We need the rear wall of a flat vacuum lock, a welded stainless box. Outside is room air at 1 bar; inside is high vacuum.

Datum: the lower corner at the valve end; x runs away from the valve, y up. The wall stands between floor and rim, which are 148 mm apart, and runs 712 mm from the valve's seat plate to the outer face of the end wall. All joints must hold vacuum.

Two things pass through it:

- a bearing boss with a 35.9 mm spigot at x 22, y 34. It carries a 5 kg actuator outside, whose 300 N m reaction goes into the wall;
- a gauge tube of 38.1 mm at x 618, y 75.

The inside must give off little gas. Twenty are needed a year.

The wall is a flat plate, so the laser cuts it from 304, the metal of the box around it: the outline to size, and both holes 1 mm under, to be bored.

It is 10 mm thick. Held along floor and rim, it spans 148 mm, and 1 bar bends it with 0.1 × 148² / (2 × 10²) = 11 MPa. The rest of the thickness serves the boss, which brings 300 N m into the plate through its weld.

The holes are bored to 36 mm for the spigot and 38.3 mm for the tube, so both parts locate themselves for welding. Their play is only 0.1 and 0.2 mm, which the taper and scatter of a laser cut in 10 mm plate could use up. The boss hole leaves only 4 mm of plate to the valve end. That strip is welded to the seat plate, which backs it. Nothing is bent or tapped, and the edges stay square for the corner welds.

CAD program (OpenSCAD, mm):

```openscad
// Lock rear wall. The origin is the brief's datum, but x runs towards the valve,
// so the wall and its holes lie at negative x. z = 0 is the outer face.

$fn = 96;

LINE_D = 38.1;
LOCK_L = 712;
LOCK_H = 148;
LOCK_WALL = 10;
GAUGE_X = -618;
GAUGE_Z = 75;
FLAP_AXIS = [-22, 34];
FLAP_BOSS_HOLE = 36;
eps = 0.01;

module drill(d, z0, z1, at = [0, 0]) {
    translate([at[0], at[1], z0 - eps])
        cylinder(d = d, h = z1 - z0 + 2 * eps);
}

difference() {
    translate([-LOCK_L, 0, 0])
        cube([LOCK_L, LOCK_H, LOCK_WALL]);
    drill(FLAP_BOSS_HOLE, 0, LOCK_WALL, FLAP_AXIS);
    drill(LINE_D + 0.2, 0, LOCK_WALL, [GAUGE_X, GAUGE_Z]);
}
```
